A screw turned by a hand crank is locked at set positions. We need the piece in its socket that the crank pushes in to free the lock.

From the socket's mouth: hexagon 10.1 to a depth of 12, 10 in diameter to a depth of 14, then a bore of 8.3 with its floor at 34.5. A 3 mm cross pin, which carries the lock ring outside, goes through your piece. Slots let the pin's axis move from 16.5 to 20.5.

Behind the piece sits a spring of 8 mm outside diameter, 20.9 long when free, with 4.2 N/mm. The crank, hexagon 10, must be at least 7 deep before it meets resistance. The lock should start to move at 20 to 30 N and be free below 50 N. Indoors, lightly greased; 2,000 a year.

The piece is a short piston: the crank pushes its front, the spring its back, and the pin carries the movement out to the ring. I turn it from free-cutting steel bar and zinc plate it, as the forces stay under 50 N.

- Diameter 8.2 runs in the 8.3 bore and passes the hexagon freely.
- The front face stands 8 deep, so the crank has 8 mm of hexagon before it pushes.
- The back face stands at 19.5. The spring is then 15 long and presses with (20.9 - 15) x 4.2 = 25 N; after the 4 mm stroke it gives 42 N.
- That makes the piece 11.5 long. The 3 mm cross hole lies 8.5 from the front, which leaves 1.5 mm of steel between hole and spring.
- Both ends are chamfered 0.4, so that it enters the bore easily.

The part in CadQuery (millimetres):

```python
"""Lock plunger. The crank seats on it, 8 deep in the socket. Only a firm push moves it on, and its cross pin then shifts the ring.
z points into the socket, whose mouth lies at z = -17.5."""

import cadquery as cq

BEAM_Y = -24.5
SOCKET_Y = (BEAM_Y + 7, BEAM_Y + 19)
LOCK_STROKE = 4
LOCK_PIN_Y, LOCK_BORE = -1, 8.3
LOCK_PLUNGER_Y = (SOCKET_Y[1] - LOCK_STROKE, LOCK_PIN_Y + 3)
POST_D = 3

pin_hole = cq.Workplane("YZ").center(0, LOCK_PIN_Y).circle(POST_D / 2).extrude(5, both=True)

result = (
    cq.Workplane("XY", origin=(0, 0, LOCK_PLUNGER_Y[0]))
    .circle((LOCK_BORE - 0.1) / 2)
    .extrude(LOCK_PLUNGER_Y[1] - LOCK_PLUNGER_Y[0])
    .faces("|Z")
    .edges()
    .chamfer(0.4)
    .cut(pin_hole)
)
```
